This is the pivot shaft of a telegraph relay's lever, which rocks through 2° at every signal and must swing freely without wandering sideways.

Positions are from the middle of the lever:
- Two brass cheeks have inner faces at ±16.5 mm. Each is 2.5 mm thick, with a reamed 2.0 mm hole.
- The outer 0.5 mm of each hole is countersunk for oil.
- The shaft must not stand proud of the cheeks.
- The lever's brass sleeve runs from -10 to +10 mm, with a reamed 3.0 mm bore. The shaft is fixed in it, entering from the +10 mm end.
- End play between the cheeks: 0.02 to 0.1 mm.
- Worst load: 16 N across the shaft at its middle.
- Quantity: 200 a year; light oil, dry room.

Low friction and a known end play settle this shaft. It is turned from tool steel, which wears well in brass holes.

The journals are 1.95 mm, for 0.05 mm of play. Their shoulders are 32.92 mm apart, which leaves 0.08 mm between the cheeks. Each journal is 2.4 mm long and ends inside the cheek. 

A press fit along the whole sleeve would be hard to start straight. Most of the shaft is therefore 2.95 mm and slides in as a pilot. Only a 6.5 mm land at 3.02 mm grips, after a short taper. Half the 16 N load, on the far journal about 21 mm away, bends the shaft there to 67 MPa, which is easy for this steel. A 3.8 mm collar next to the land stops on the sleeve's end and sets the shaft's position sideways.

The model, in OpenSCAD:

```openscad
// Arbor.

$fn = 96;

ARBOR_PRESS = 0.02;
PILOT = 0.05; // play of the length that leads a press fit in
SLEEVE_L = 20;
ARBOR_D = 3;
JOURNAL_D = 2;
JOURNAL_L = 2.4;
JOURNAL_PLAY = 0.05;
END_PLAY = 0.08;
ARBOR_COLLAR_D = 3.8;
ARBOR_COLLAR = 0.8;
ARBOR_LAND = 6.5; // only the land by the collar is a press fit
LEAD_IN = 0.5;
FORK_GAP = 33;
CHAMFER = 0.3;

// Half section (r, z) from journal to journal. The plain length pilots in the sleeve, and a taper leads the land in up to the collar.
module arbor_profile() {
    shoulder = (FORK_GAP - END_PLAY) / 2;
    stop = SLEEVE_L / 2;
    tip = shoulder + JOURNAL_L;

    journal = (JOURNAL_D - JOURNAL_PLAY) / 2;
    body = (ARBOR_D - PILOT) / 2;
    land = (ARBOR_D + ARBOR_PRESS) / 2;
    collar = ARBOR_COLLAR_D / 2;

    polygon([
        [0, -tip],
        [journal - CHAMFER, -tip],
        [journal, -tip + CHAMFER],
        [journal, -shoulder],
        [body, -shoulder],
        [body, stop - ARBOR_LAND - LEAD_IN],
        [land, stop - ARBOR_LAND],
        [land, stop],
        [collar, stop],
        [collar, stop + ARBOR_COLLAR],
        [body, stop + ARBOR_COLLAR],
        [body, shoulder],
        [journal, shoulder],
        [journal, tip - CHAMFER],
        [journal - CHAMFER, tip],
        [0, tip]
    ]);
}

module arbor() {
    rotate_extrude() arbor_profile();
}

arbor();
```
